- Job: tie together the outboard ends of a track's wheel pivots. One plate on each side of the robot, 200 a year.
- Datum: the front pivot, x rearward, z up.
- Pivot pins and posts end in M5 threads at (0, 0), (110, 0), (220, 0), (330, 0), (139, 48) and (252, 48).
- Spring seats, from each of the four lower pivots: M4 screws pass at (60.9, 15.5) and (70.4, 28.4).
- Fender, behind the plate: its M4 button screws at (11, 27) from each lower pivot are driven from outboard.
- Wheel axles at (41, -30) from each lower pivot lift 9 mm, with 21 mm bearing flanges.
- Sprocket axis (-50, 39), 71 mm across; it goes on and comes off from outboard. The belt's bars pass above at z = 67 in front, rising to 83 at the idler.
- Idler axis (467, 53), with the same bearing flanges, moving 27 mm forward and 6 mm back. Its slide has M5 threads 52 and 76 mm ahead of the axis, and must be clamped at any setting.
- Tension bolt along z = 53: head at x = 319 to 323, moving with the idler, and nut at 338 to 343. Both need spanners.
- Load: 250 N at any wheel. Mud, stones, hands.

A flat plate that only ties pin ends and clamps a slide needs no threads, so 3 mm is enough and every hole is a plain one from the laser. It is 6061-T6, anodised. With no countersinks it has no hand, and one drawing serves both sides of the robot.

The front edge stops 37 mm from the sprocket's axis, so the sprocket comes off past it with 1.5 mm to spare. The idler's two clamp screws share one slot, 5.5 mm wide. Its end centres are 57 mm apart: 24 mm between the screws plus 33 mm of travel.

A notch in the top edge, 61 mm long and down to z = 41, opens the tension bolt's head and nut to two spanners at any setting of the idler. With the idler 27 mm forward, the head lies at x = 292 to 296, so the notch starts at x = 283. A notch of 34 mm would do for the normal setting alone: it would start at x = 310, 18 mm short. Notches of 24 mm radius below clear the wheel bearings as they rise.

This is the face that people touch, so its outline is brushed to a 0.2 mm break on both sides.

The part in build123d (millimetres):

```python
"""Outer side plate. Drawn with x rearward, y up and z = 0 in the middle of its thickness; the brief's datum, the front pivot, lies at (-206, 68)."""

import math
from collections import defaultdict
from functools import cache
from build123d import *

SHEET = 1.5
SHEET_BREAK = 0.2
STIFFENER_X = (-67, 46)
CLEAR = {2.5: 2.9, 3: 3.4, 4: 4.5, 5: 5.5, 6: 6.6, 8: 9}
BELT_T = 6
TREAD_H = 3
WHEEL_X = (-165, -55, 55, 165)
WHEEL_D = 58
WHEEL_Z = BELT_T + TREAD_H + WHEEL_D / 2
SPROCKET = (-256, 107)
IDLER = (261, 121)
OUTER_T = 3
FRAME_LOW = 52
FRAME_TOP = 126
ARM_BACK = 41
ARM_DROP = 30
ARM_SLOPE = math.degrees(math.atan2(ARM_DROP, ARM_BACK))
PIVOTS = [(x - ARM_BACK, WHEEL_Z + ARM_DROP) for x in WHEEL_X]
UPPER_POSTS = [(x, 116) for x in STIFFENER_X]
POSTS = PIVOTS + UPPER_POSTS
WINDOWS = [(x + 11, z + 27) for x, z in PIVOTS]
SEAT_U = 40
SEAT_SCREWS_V = (48.5, 64.5)
TENSION_X = 143
SLIDE_SCREWS = (-76, -52)
SLACKEN, TIGHTEN = 27, 6  # the idler's travel forward and back; right forward, the belt's bars slide over the wheels


def outline(points, plane=Plane.XY):
    """A closed sketch through points; a third number rounds that corner."""
    with BuildSketch() as sketch:
        turn = sum(a[0] * b[1] - a[1] * b[0] for a, b in zip(points, points[1:] + points[:1]))
        Polygon(*[p[:2] for p in (points if turn > 0 else points[::-1])], align=None)
        for x, y, r in [p for p in points if len(p) > 2 and p[2]]:
            fillet(sketch.vertices().sort_by_distance((x, y, 0))[0], r)
    return plane * sketch.sketch


def cut_edges(sheet):
    """The edges of a sheet piece's outline and slots, on both skins, which the brushes reach; round holes and edges up to 4.5 mm long are not picked."""
    owners = defaultdict(list)
    for face in sheet.faces():
        for edge in face.edges():
            owners[edge].append(face)
    skins = list(sheet.faces().sort_by(SortBy.AREA)[-2:])
    for face in skins:
        skins += [f for e in face.edges() for f in owners[e] if f not in skins and f.normal_at(e @ 0.5).dot(face.normal_at(e @ 0.5)) > 0.999]
    return [e for e, faces in owners.items() if sum(f in skins for f in faces) == 1 and not e.is_closed and e.length > 3 * SHEET]


def drill(points, d, z0, z1, plane=Plane.XY, mode=Mode.SUBTRACT):
    """Holes (or, added, pins) of diameter d at points of plane, between two levels over it."""
    with Locations(*[plane * Pos(x, y, (z0 + z1) / 2) for x, y in points]):
        Cylinder(d / 2, abs(z1 - z0), mode=mode)


def shifted(points, by):
    return [(by[0] + x, by[1] + y) for x, y in points]


def on_arm(u, v):
    """A point given along and square to the swing arm, from its pivot."""
    return tuple(Vector(u, v).rotate(Axis.Z, -ARM_SLOPE))[:2]


SEAT_SCREWS = [p for pivot in PIVOTS for p in shifted([on_arm(SEAT_U, v) for v in SEAT_SCREWS_V], pivot)]
TAIL_TOP = IDLER[1] + 17


def frame_sketch(front, top):
    """A side plate: its own front end and top edge, a notch for each axle and a window over each pivot."""
    tail = IDLER[0] - 12
    with BuildSketch() as plate:
        add(outline(front + [(PIVOTS[0][0] - 12, FRAME_LOW, 10), (WHEEL_X[-1], FRAME_LOW), (WHEEL_X[-1] + 24, 72), (tail, 100, 4), (tail, TAIL_TOP, 2)] + top))
        with Locations(*[(x + 1, FRAME_LOW) for x in WHEEL_X]):
            Circle(24, mode=Mode.SUBTRACT)
        with Locations((IDLER[0] - SLACKEN / 2, IDLER[1])):
            SlotCenterToCenter(SLACKEN, 23, mode=Mode.SUBTRACT)
        with Locations(*WINDOWS):
            SlotOverall(26, 8, rotation=45, mode=Mode.SUBTRACT)
    return plate.sketch


@cache
def make_outer_plate(brushed=True):
    """The notch in its top lets two spanners at the tensioner's bolt and nut over the idler's whole travel; the idler's slide is clamped through the slot."""
    a, b, low = TENSION_X - 39 - SLACKEN, TENSION_X - 5, IDLER[1] - 12
    with BuildPart() as plate:
        with BuildSketch():
            add(frame_sketch([(SPROCKET[0] + 37, FRAME_TOP, 5), (SPROCKET[0] + 37, 75)], [(b, TAIL_TOP, 4), (b, low, 3), (a, low, 3), (a, FRAME_TOP, 4)]))
            with Locations((IDLER[0] + (sum(SLIDE_SCREWS) + TIGHTEN - SLACKEN) / 2, IDLER[1])):
                SlotCenterToCenter(SLIDE_SCREWS[1] - SLIDE_SCREWS[0] + SLACKEN + TIGHTEN, CLEAR[5], mode=Mode.SUBTRACT)
        extrude(amount=OUTER_T / 2, both=True)
        drill(POSTS, CLEAR[5], -OUTER_T, OUTER_T)
        drill(SEAT_SCREWS, CLEAR[4], -OUTER_T, OUTER_T)
        if brushed:
            chamfer(cut_edges(plate.part), SHEET_BREAK)
    return plate.part


result = make_outer_plate()
```
